The turning, rising column of a wafer robot joins a drive in the pedestal to the head that carries two arms.

- Below: a foot with a spigot 139.96 mm across and 16 mm high, above a flat shoulder.
- Above: the head's neck, with a spigot 139.96 mm across and 24 mm long. Its shoulder is 350 mm above the foot's. Both shoulders are 148 mm across.
- The column slides through a 166 mm opening, in which a ring will leave only 1 mm round it. Nothing may stand more than 0.2 mm proud.
- Two motors and a twisting cable bundle hang inside. Keep a way of 122 mm clear.
- Tipping load: two payloads of 20 N at 800 mm give 32 N m, and the arms' own weight brings it to an estimated 55 N m. Peak turning torque is 85 N m.
- The work must repeat within ±0.2 mm at 800 mm.
- Visible, wiped with alcohol, ISO class 5.
- Yearly number: 300.

Stiffness and a smooth outside decide this part. It is a plain tube, 148 mm outside, 140 mm inside and 350 mm long, turned from 6061-T6 so that both ends and the bore run true to the spigots.

Under 55 N m it bends by 55,000 × 350 / (69,000 × 4.69 million) = 0.00006 rad, or about 0.05 mm at 800 mm. That leaves most of the ±0.2 mm to the drives.

Ten countersunk M4 screws at each end go radially into the spigots. Their heads sink 2.5 mm, so the 4 mm wall keeps 1.5 mm under them and nothing catches the ring. The rows lie 8 mm from the lower end and 16 mm from the upper, within the spigots' lengths.

Six M4 threads near the top take set screws that bear on the neck's spigot and take up its 0.04 mm play. Both ends have 0.4 mm chamfers.

The model, in OpenSCAD:

```openscad
// Column.

$fn = 96;

LIFT_STROKE = 340;
LIFT_RAISED = 40;  // the column stands 40 above its lowest working place
OVERTRAVEL = 5;  // from each end of that stroke to the buffers, with the limit sensors half way
CLEARANCE = [[2, 2.4], [3, 3.4], [4, 4.5], [5, 5.5], [8, 9]];
SUNK_HEAD = 2.24;  // times the thread
BODY_H = 605;
TOP_T = 20;
TOP_Z = BODY_H - TOP_T;
TURN_REDUCER_TOP = 20;
BUFFER_H = 10;
LIFT_RANGE = [-LIFT_RAISED - OVERTRAVEL, LIFT_STROKE - LIFT_RAISED + OVERTRAVEL];
DECK_TOP = TOP_Z - BUFFER_H - LIFT_RANGE[1];
COLUMN_D = 148;
COLUMN_BORE = 140;
COLUMN_TOP = 650;
COLUMN_EDGE = 0.4;
FOOT_Z = DECK_TOP + TURN_REDUCER_TOP;
FOOT_T = 10;
FOOT_SCREW_Z = 308;
COLUMN_Z = FOOT_Z + FOOT_T;
COLUMN_SCREWS = 10;
COLUMN_SCREW_Z = 634;
COLUMN_SCREW_START = 7;
JACK_SCREWS = 6;
JACK_SCREW_Z = 644;
JACK_SCREW_START = 10;
eps = 0.01;

// Places on a round face, with z pointing out of it.
module radial(d, z, n, start) {
    for (k = [0 : n - 1])
        rotate([0, 0, start + 360 * k / n])
            translate([d / 2, 0, z])
                rotate([0, 90, 0])
                    children();
}

// A hole into the face; a tapped one has its thread's size.
module drill(d, depth) {
    translate([0, 0, -depth])
        cylinder(d = d, h = depth + eps);
}

module countersink(m, through) {
    sink = (SUNK_HEAD - 1) * m / 2;
    drill(lookup(m, CLEARANCE), through);
    translate([0, 0, -sink])
        cylinder(r1 = m / 2, r2 = SUNK_HEAD * m / 2 + eps, h = sink + eps);
}

// A tube from z = 0 upward, with all four edges chamfered.
module tube(d, bore, h, edge) {
    ro = d / 2;
    ri = bore / 2;
    rotate_extrude($fn = 240)
        polygon([
            [ri + edge, 0], [ro - edge, 0], [ro, edge], [ro, h - edge],
            [ro - edge, h], [ri + edge, h], [ri, h - edge], [ri, edge]
        ]);
}

module column() {
    h = COLUMN_TOP - COLUMN_Z;
    difference() {
        tube(COLUMN_D, COLUMN_BORE, h, COLUMN_EDGE);
        for (z = [FOOT_SCREW_Z, COLUMN_SCREW_Z])
            radial(COLUMN_D, z - COLUMN_Z, COLUMN_SCREWS, COLUMN_SCREW_START)
                countersink(4, 6);
        radial(COLUMN_D, JACK_SCREW_Z - COLUMN_Z, JACK_SCREWS, JACK_SCREW_START)
            drill(4, 6);
    }
}

column();
```
